Joins a robot's roll and pitch joints and houses the mitre gears where their axes cross. Datum is that crossing: x forward along roll, z along pitch.

- x = -239: reducer output, its 200 mm rim entering 4 mm; twelve M8 screws on a 184 circle; 6 mm grease way at radius 76, 15° from -z toward +y.
- z = -81: a second such rim, eight M10 screws on 160.
- z = 58: flanged sleeve, 50 across, six M5 on 60.
- x = -220 forward: gear cartridge, 82 across, four M6 on 102.
- Gears: 80 across.
- Gauge pins, 6 mm: y = -131, z = 0 from behind; x = -88, y = 24 from +z.

Ahead of x = -130, stay above z = -87, and ahead of x = -100, below z = 62. A swinging head sweeps all beyond 56 mm from the pitch axis above z = -41, and all beyond 113 mm below it, to 105° each way. Peak torques: pitch 1,950 N m, roll 1,800. Splash, dust. 60 yearly.

Two round flanges at right angles, with bores that meet between them, make a sand casting with an L-shaped core. The mould parts at z = 0, so the undercut above the wide pitch disc needs an outer core. I choose A356, as the whole arm has to carry this weight.

The rear flange is 218 across. Ahead of it the neck shrinks to 158, which leaves the screw heads room on their 184 circle. The pitch side ends in a disc of 216, recessed 4 mm for the reducer's rim.

Between them the tongue is 106 wide at the front, so it clears the swinging head by about 3 mm and can stay as cast. Round the gear room it widens toward the neck. There 1,950 N m gives roughly 10 MPa, so stiffness and room for the gears set the walls.

The seats are bored from three sides. A small lug carries the rear gauge hole. Grease enters the gear room by a tapped hole in the tongue's flank. The head sweeps close past it, so it takes a nipple only for the grease change, and a flush plug otherwise. The roll reducer's old grease leaves through a drilled way to the flange's rim.

CAD program (CadQuery, mm):

```python
"""Wrist body."""

import math
import cadquery as cq

DRAFT, STOCK, LEAD_IN, BLEND = 1.1, 3, 0.8, 8
PITCH = {3: 0.5, 4: 0.7, 5: 0.8, 6: 1, 8: 1.25, 10: 1.5, 12: 1.75, 16: 2, 20: 2.5, 24: 3}
CLEAR = {3: 3.4, 4: 4.5, 5: 5.5, 6: 6.6, 8: 9, 10: 11, 12: 13.5, 16: 17.5, 20: 22}
DRILL_POINT = 140
JIG_POINT = 118
WRIST_ZERO_PIN = 6


def polar(r, angle, about=(0, 0)):
    return (about[0] + r * math.cos(math.radians(angle)), about[1] + r * math.sin(math.radians(angle)))


def bolt_circle(d, count, start=0, about=(0, 0)):
    return [polar(d / 2, start + 360 * k / count, about) for k in range(count)]


def oblong(x0, x1, y0, y1, r=0):
    """Corners are (x, y) or (x, y, radius)."""
    return [(x0, y0, r), (x1, y0, r), (x1, y1, r), (x0, y1, r)]


def both_sides(half):
    return half + [(c[0], -c[1], *c[2:]) for c in reversed(half) if c[1]]


def level(z):
    return cq.Plane((0, 0, z), (1, 0, 0), (0, 0, 1))


def under(z):
    return cq.Plane((0, 0, z), (1, 0, 0), (0, 0, -1))


def ahead(x):
    return cq.Plane((x, 0, 0), (0, 1, 0), (1, 0, 0))


def behind(x):
    return cq.Plane((x, 0, 0), (0, -1, 0), (-1, 0, 0))


WRIST_CARRIER_D = 200
WRIST_BACK, WRIST_PILOT, WRIST_FLANGE_R, WRIST_FLANGE_FRONT, WRIST_NECK_R = -243, 4, 109, -200, 79
WRIST_HOLES = bolt_circle(184, 12)
TONGUE, TONGUE_HALF = both_sides([(53, 53, 53), (-48, 53, 80), (-122, 71, 60), (-172, 71, 6)]), 60
DISC_R, DISC_FACE = 108, -85
A5_HOLES = bolt_circle(160, 8, 22.5)
CARTRIDGE_AT, CARTRIDGE_D, CARTRIDGE_HOLES = -220, 82, bolt_circle(102, 4, 45)
CROSS_BORE = 50
TRUNNION_SEAT = 58
TRUNNION_HOLES = bolt_circle(60, 6)
A4_WAY = (76, 15)
SEAM_AT, SEAM_WIDE, SEAM_DEEP = -212, 2, 2
A4_ZERO_R = 131
A5_ZERO_AT = (-88, 24)


def outline(corners, plane, inset=0):
    """A closed wire of lines and corner arcs, moved inward by inset."""
    points = [complex(*c[:2]) for c in corners]
    way = 1 if sum((a.conjugate() * b).imag for a, b in zip(points, points[1:] + points[:1])) > 0 else -1
    wire, last = cq.Workplane(plane), None
    for k, corner in enumerate(corners):
        before, after = points[k] - points[k - 1], points[(k + 1) % len(points)] - points[k]
        before, after = before / abs(before), after / abs(after)
        turn = math.atan2((after / before).imag, (after / before).real)
        p = points[k] + way * inset * 1j * (before + after) / (1 + math.cos(turn))
        size = corner[2] if len(corner) > 2 else 0
        r = max(size - inset * way * math.copysign(1, turn), 0.5) if size else 0
        reach = r * abs(math.tan(turn / 2))
        start, end = p - before * reach, p + after * reach
        if last is None:
            wire = wire.moveTo(start.real, start.imag)
        elif abs(start - last) > 1e-6:
            wire = wire.lineTo(start.real, start.imag)
        if size:
            centre = start + 1j * before * math.copysign(r, turn)
            middle = centre + r * (p - centre) / abs(p - centre)
            wire = wire.threePointArc((middle.real, middle.imag), (end.real, end.imag))
        last = end
    return wire.close()


def spin(profile, plane):
    """Revolves a profile of (radius, height) about the plane's normal."""
    return outline(profile, cq.Plane(plane.origin, plane.xDir, plane.yDir * -1)).revolve(360, (0, 0, 0), (0, 1, 0))


def lean(height, draft=DRAFT):
    return height * math.tan(math.radians(draft))


def drafted(corners, z0, z1):
    """A prism that has its outline at z = 0 and leans in on both sides of it."""
    wires = [outline(corners, level(z), lean(abs(z))).val() for z in (z0, 0, z1)]
    return cq.Workplane(obj=cq.Solid.makeLoft(wires, True)).clean()


def pilot(d, depth, kind, pitch=None):
    """Diameter and depth of the drill that goes ahead of a tap or reamer."""
    if "tap" in kind:
        pitch = pitch or PITCH[d]
        return round(d - pitch, 2), depth + 2 * pitch
    if "ream" in kind:
        return round(d, 1) - 0.25, depth + 0.6
    return d, depth


def seat(plane, d, depth, kind="fit"):
    """The cutter for a round seat that opens along the plane's normal."""
    r, lead = d / 2, LEAD_IN * (kind in ("fit", "lead-in"))
    edge = [(r, depth - lead)] if lead else []
    return spin([(0, 0), (r, 0), *edge, (r + lead, depth), (0, depth)], plane)


def holes(plane, points, d, depth, kind="through", pitch=None, point=DRILL_POINT):
    """The cutters for equal holes that go down from the plane."""
    r, (drill, deep) = d / 2, pilot(d, depth, kind, pitch)
    tip = [(drill / 2, -deep), (0, -deep - drill / 2 / math.tan(math.radians(point / 2)))]
    below = {"blind": tip, "tap": [(r, -depth), (drill / 2, -depth), *tip], "ream": [(r, -deep), tip[1]]}
    tool = spin([(0, 0), (r, 0), *below.get(kind, [(r, -depth), (0, -depth)])], level(0)).val()
    place = cq.Location(plane)
    return cq.Compound.makeCompound([tool.moved(place * cq.Location(cq.Vector(*p))) for p in points])


def grease_port(plane, depth, d=6):
    """A thread for a plug or nipple at the plane's origin, and the drilled way behind it."""
    return [holes(plane, [(0, 0)], 10, 9, "tap", 1), holes(plane, [(0, 0)], d, depth, "blind", point=JIG_POINT)]


def wrist_form():
    flange = (
        cq.Workplane(ahead(WRIST_BACK - 10))
        .circle(WRIST_FLANGE_R)
        .extrude(WRIST_FLANGE_FRONT - WRIST_BACK + 20)
        .intersect(drafted(oblong(WRIST_BACK - 5, WRIST_FLANGE_FRONT + 4, -130, 130), -120, 120))
    )
    neck = spin([(0, WRIST_FLANGE_FRONT - 5), (WRIST_NECK_R, WRIST_FLANGE_FRONT - 5), (WRIST_NECK_R, -142, 25), (52, -112), (0, -112)], ahead(0))
    lug = drafted(oblong(WRIST_BACK + 1, WRIST_BACK + 11, -A4_ZERO_R - 9, -104, 2), -11, 11)  # lug for the gauge pin
    tongue = drafted(TONGUE, -TONGUE_HALF - 5, TONGUE_HALF).edges(">Z").fillet(BLEND / 2)
    disc = spin([(0, DISC_FACE - STOCK), (DISC_R, DISC_FACE - STOCK), (DISC_R + 1, -TONGUE_HALF, 6), (80, 4 - TONGUE_HALF, 4), (76, -44, 6), (0, -44)],
                level(0))
    return flange.union(neck).union(lug).union(tongue).union(disc)


def wrist_room():
    along = spin([(0, WRIST_BACK - 60), (38, WRIST_BACK - 35), (38, -168), (42, -160), (42, -60), (41, -36), (40.5, -10), (0, -10)], ahead(0))
    across = spin([(0, DISC_FACE - 40), (41, DISC_FACE - 40), (43, DISC_FACE), (43, 42, 4), (0, 42)], level(0))
    return along.union(across)


A5_SEAT = DISC_FACE + WRIST_PILOT
A4_OUTLET = cq.Plane((-226, *polar(WRIST_FLANGE_R, A4_WAY[1] - 90)), (1, 0, 0), (0, *polar(1, A4_WAY[1] - 90)))
A5_INLET = cq.Plane((-10, -TONGUE[0][1], 0), (1, 0, 0), (0, -1, 0))
WRIST_CUTS = {
    "flange": [seat(behind(WRIST_BACK), 2 * WRIST_FLANGE_R + 4, 5, "face"),
               seat(behind(WRIST_BACK + WRIST_PILOT), WRIST_CARRIER_D, WRIST_PILOT),
               seat(behind(CARTRIDGE_AT), 124, CARTRIDGE_AT - WRIST_BACK - WRIST_PILOT, "clear"),
               seat(behind(-160), CARTRIDGE_D, -160 - CARTRIDGE_AT),
               holes(behind(WRIST_BACK + WRIST_PILOT), WRIST_HOLES, CLEAR[8], 44), holes(behind(CARTRIDGE_AT), CARTRIDGE_HOLES, 6, 12, "tap"),
               holes(behind(WRIST_BACK + 1), [(A4_ZERO_R, 0)], WRIST_ZERO_PIN, 10, "ream through")],
    "A5 side": [seat(under(DISC_FACE), 2 * DISC_R + 4, STOCK, "face"), seat(under(A5_SEAT), WRIST_CARRIER_D, WRIST_PILOT),
                holes(under(A5_SEAT), A5_HOLES, 10, 18, "tap")],
    "cover side": [seat(level(TRUNNION_SEAT), 72, TONGUE_HALF - TRUNNION_SEAT, "face"), holes(level(TRUNNION_SEAT), [(0, 0)], CROSS_BORE, 21, "ream through"),
                   seat(level(TRUNNION_SEAT - 1), CROSS_BORE, 1, "lead-in"), holes(level(TRUNNION_SEAT), TRUNNION_HOLES, 5, 12, "tap"),
                   holes(level(TONGUE_HALF), [A5_ZERO_AT], WRIST_ZERO_PIN, 12, "ream")],
    "grease ports": [*grease_port(A4_OUTLET, WRIST_FLANGE_R - A4_WAY[0] + 3), holes(A5_INLET, [(0, 0)], 10, 14, "tap through", 1),
                     holes(behind(WRIST_BACK + WRIST_PILOT), [polar(A4_WAY[0], -90 - A4_WAY[1])], 6, 14, "blind", point=JIG_POINT)]}
HEAD_SEAT_R, HEAD_SEAT_HIGH, SEAT_CUTTER_D, LUG_GAP = WRIST_NECK_R + 1, 6, 125, 10.5

x, y = polar(HEAD_SEAT_R + SEAT_CUTTER_D / 2, LUG_GAP)
cusp = (x - math.sqrt(SEAT_CUTTER_D ** 2 / 4 - y ** 2), 0)
head_seat = (
    cq.Workplane(behind(WRIST_FLANGE_FRONT))
    .circle(WRIST_FLANGE_R + 10)
    .moveTo(*polar(HEAD_SEAT_R, LUG_GAP))
    .threePointArc((-HEAD_SEAT_R, 0), polar(HEAD_SEAT_R, -LUG_GAP))
    .radiusArc(cusp, SEAT_CUTTER_D / 2)
    .radiusArc(polar(HEAD_SEAT_R, LUG_GAP), SEAT_CUTTER_D / 2)
    .close()
    .extrude(-HEAD_SEAT_HIGH)
)
seam = (
    cq.Workplane(ahead(SEAM_AT - SEAM_WIDE))
    .circle(WRIST_FLANGE_R + 1)
    .circle(WRIST_FLANGE_R - SEAM_DEEP)
    .extrude(SEAM_WIDE)
)

body = wrist_form().cut(wrist_room()).cut(head_seat).cut(seam)
for tool in sum(WRIST_CUTS.values(), []):
    body = body.cut(tool)

result = body
```
